The back of a mains-powered instrument that is heated all day has to hold its inlet, fan and earth stud, let cooling air in, and keep a 12 mm finger from live parts. Positions in mm are from the middle, positive to the right as seen from the front, and up from the base's top: steel angles in front of the panel have M4 threads at ±80.5, 29 and 163 up; the cover's M4 screws arrive at ±55, 202.5 up; a 40 mm fan that blows outward, with holes 32 apart for 3.9 mm tapping screws, is centred at -50, 174 up; a C14 inlet with a body of 28.3 x 57.8 upright, whose latches grip a 1.5 mm sheet, sits at 59, 70 up; and the M4 earth stud is at 26, 63 up. Side panels 173 apart and a cover that leaves 209.8 of height at the corners bound it; 800 a year are needed.

The inlet's latches settle the thickness at 1.5 mm. Steel gives the earth stud a conducting wall to sit in, and since the angles at both sides carry the panel, it needs no flanges. It is a flat laser-cut sheet of DC01, 170.6 x 209 mm, powder coated except on the thread of the pressed-in earth stud and the pad round it on the inner face: these are masked, since powder insulates.

Air comes in through 16 slots of 31 x 3.3 mm, about 1600 mm² in all. The fan's grille is two rings of 3.5 mm openings, crossed by 2.5 mm webs, with about 560 mm². The intake is nearly three times as large, so it doesn't throttle the fan, and no opening admits a finger.

The inlet's cut-out is 28.5 x 58 mm, 0.1 mm clear of the body all round. The panel's own screws pass through 4.5 mm holes into the angles. The cover's screws need threads in this panel, and 1.5 mm of steel holds only two turns of M4, so those holes are 5.4 mm, for clinch nuts.

The model, in CadQuery:

```python
"""Rear panel. Heights (z) are from the bench, so the base's top lies at DECK, 13 mm up."""

import cadquery as cq

FLOOR = 8
COVER_SCREWS = [(s * 55, 215.5) for s in (-1, 1)]
THIN = 1
SHEET = 1.5
PANEL_Y = 120
PANEL_W = 170.6
PANEL_TOP = 222.5
PANEL_SCREWS = [(s * 80.5, z) for s in (-1, 1) for z in (42, 176)]
VENTS, VENT_PITCH, VENT_W, VENT_H, VENT_AT = 16, 6.6, 3.3, 31, (23.5, 190.5)
FAN_AT = (-50, 187)
FAN_S = 40
FAN_PITCH = 32
GRILLE = ((15.5, 19), (9.5, 13))
INLET_AT = (59, 83)
INLET_CUT = (28.5, 58)
BASE_T = 4
DECK = FLOOR + THIN + BASE_T
PANEL_EARTH = (26, 76)
CLEAR = {3: 3.4, 4: 4.5, 5: 5.5, 6: 6.6}
CLINCH_HOLE = {3: 4.2, 4: 5.4}


def across(y):
    """The upright plane at y: a sketch on it is in x and z, and its normal points to the front."""
    return cq.Workplane("XZ", origin=(0, y, 0))


def grid(pitches, at=(0, 0)):
    return [(at[0] + i * pitches[0] / 2, at[1] + j * pitches[1] / 2) for i in (-1, 1) for j in (-1, 1)]


FAN_SCREWS = grid((FAN_PITCH, FAN_PITCH), FAN_AT)
BACK = PANEL_Y + SHEET

grille = cq.Workplane("XZ")
for inner, outer in GRILLE:
    grille = grille.union(across(BACK).center(*FAN_AT).circle(outer).circle(inner).extrude(SHEET))
for bar in ((FAN_S, 2.5), (2.5, FAN_S)):
    grille = grille.cut(across(BACK).center(*FAN_AT).rect(*bar).extrude(SHEET))

vents = (
    across(BACK)
    .center(*VENT_AT)
    .rarray(VENT_PITCH, 1, VENTS, 1)
    .slot2D(VENT_H, VENT_W, 90)
    .extrude(SHEET)
)
inlet = across(BACK).center(*INLET_AT).rect(*INLET_CUT).extrude(SHEET).edges("|Y").fillet(1.5)

panel = (
    across(BACK)
    .center(0, (DECK + 0.5 + PANEL_TOP) / 2)
    .rect(PANEL_W, PANEL_TOP - DECK - 0.5)
    .extrude(SHEET)
    .edges("|Y")
    .fillet(1.5)
    .cut(vents)
    .cut(grille)
    .cut(inlet)
)
for d, places in {CLEAR[4]: PANEL_SCREWS, CLINCH_HOLE[4]: COVER_SCREWS, 4.1: FAN_SCREWS, 4: [PANEL_EARTH]}.items():
    panel = panel.cut(across(BACK).pushPoints(places).circle(d / 2).extrude(SHEET))

result = panel
```
